Four legs carry the stand of a palletising robot. Measure from the floor and from the robot's vertical swing axis. Each leg stands on a 260 mm square foot plate, centred 455 mm from the axis both ways, with its top 20 mm above the floor. The table's underside is at 663 mm, and its edge is 530 mm from the axis. Side walls of 6 mm sheet end against the leg's two inner faces; the sheet lies between 485 and 491 mm. Anchor holes of 22 mm are 100 mm off the foot's centre both ways and need room for nut and spanner. One leg takes up to 30 kN in work and 50 kN in a crash. The arm reaches out 3.15 m and magnifies any stretch of the legs. Dry hall; 2,400 a year.

Stretch matters more than strength here, so I want plenty of section in a stock shape. Square structural tube in S235, 120 × 120 × 8 mm, has about 3,400 mm². In a crash it sees 50,000 / 3,400 = 15 MPa. In work it shortens by 30,000 × 643 / (3,400 × 210,000) = 0.03 mm.

A width of 120 mm puts the leg central on its foot and its outer face 15 mm inside the table's edge, which leaves room for a weld. The anchor holes stay 52 mm clear of it. The corners have a 16 mm radius, so the flat of each face ends 499 mm from the axis. The wall's sheet therefore meets a flat, with 8 mm beside it for the outer weld.

The leg is sawn square to 643 mm and needs no other work. It is welded to foot, table and walls, then painted with them.

CAD program (CadQuery, mm):

```python
"""Pedestal leg, drawn about its own centre line, which stands 455 mm from the robot's swing axis both ways; z = 0 is the floor."""

import cadquery as cq

PEDESTAL_H = 700
PEDESTAL_TOP_T = 40
PEDESTAL_SKIM = 3
LEG = 120
LEG_WALL = 8
LEG_R = 16
FOOT_T = 20
PEDESTAL_UNDER = PEDESTAL_H + PEDESTAL_SKIM - PEDESTAL_TOP_T
length = PEDESTAL_UNDER - FOOT_T
bore = LEG - 2 * LEG_WALL

outer = (
    cq.Workplane("XY", origin=(0, 0, FOOT_T))
    .rect(LEG, LEG)
    .extrude(length)
    .edges("|Z")
    .fillet(LEG_R)
)
inner = (
    cq.Workplane("XY", origin=(0, 0, FOOT_T))
    .rect(bore, bore)
    .extrude(length)
    .edges("|Z")
    .fillet(LEG_R - LEG_WALL)
)

result = outer.cut(inner)
```
